Operators bolt fixtures and workpieces to this surface, which a gluing robot then carries under its needle at up to 500 mm/s. 300 are needed a year, for workshops where glue drips.

Datum: centre of the underside; u along travel, v across, in mm.

- Rests on two ribs, 10 wide and 120 long, centred at v ±67.
- Ribs offer M5 threads at u ±40, v ±67, and 4 mm dowels at u 0, v ±67, standing 4.5 out.
- Fixtures use M4 screws on a 25 x 25 grid.
- Travels over a fixed cover, whose crown lies 6 below the datum and which reaches out to v ±61.
- Carries 10 kg of work and fixture, 100 N at any point.
- Nothing may stand above the top. The needle can come down to 10.5 above the datum.

A flat 6061-T6 plate does this. Both faces are skimmed parallel, since the needle's height over the work depends on them.

The needle's lowest point allows just under 10.5 mm, so the plate is 10 thick. That is stiff enough: 100 N in the middle of the 134 mm span bends it 100 × 134³ / (48 × 69,000 × 11,667) = 0.006 mm.

It measures 140 x 200 mm, with 35 M4 threads in five rows of seven. They go right through, so set glue can be pushed out. But 25 of them lie over the fixed cover, 16 mm below the top, and a screw that is too long would scrape along it: fixture screws may reach 15 mm below the top at most, and the operators' manual must say so. Four countersunk M5 screws hold it with their heads flush; the grid is centred so that it misses them. Two 4.05 mm holes fit over the dowels, so the table returns to its place after it has been off.

CAD program (CadQuery, mm):

```python
"""Table."""

import cadquery as cq

SADDLE_HALF = 72
SADDLE_CHEEK = 10
TABLE, TABLE_GRID, TABLE_HOLES, TABLE_SCREWS = (140, 200, 10), 25, (5, 7), 40
TABLE_V = SADDLE_HALF - SADDLE_CHEEK / 2
CLEAR = {3: 3.4, 4: 4.5, 5: 5.5, 6: 6.6}
DOWEL_FIT = 4.05


def countersink(points, m):
    """For ISO 10642 heads, 2.24 d across."""
    return points.cskHole(CLEAR[m], 2.24 * m, 90)


def make_table():
    table = (
        cq.Workplane("XY")
        .box(*TABLE, centered=(True, True, False))
        .edges("|Z")
        .fillet(2)
        .faces(">Z")
        .workplane(origin=(0, 0, TABLE[2]))
        .tag("top")
        .rarray(TABLE_GRID, TABLE_GRID, *TABLE_HOLES)
        .hole(4)
    )
    table = countersink(
        table.workplaneFromTagged("top")
        .rect(2 * TABLE_SCREWS, 2 * TABLE_V, forConstruction=True)
        .vertices(),
        5,
    )
    return (
        table.workplaneFromTagged("top")
        .pushPoints([(0, -TABLE_V), (0, TABLE_V)])
        .hole(DOWEL_FIT)
    )


result = make_table()
```
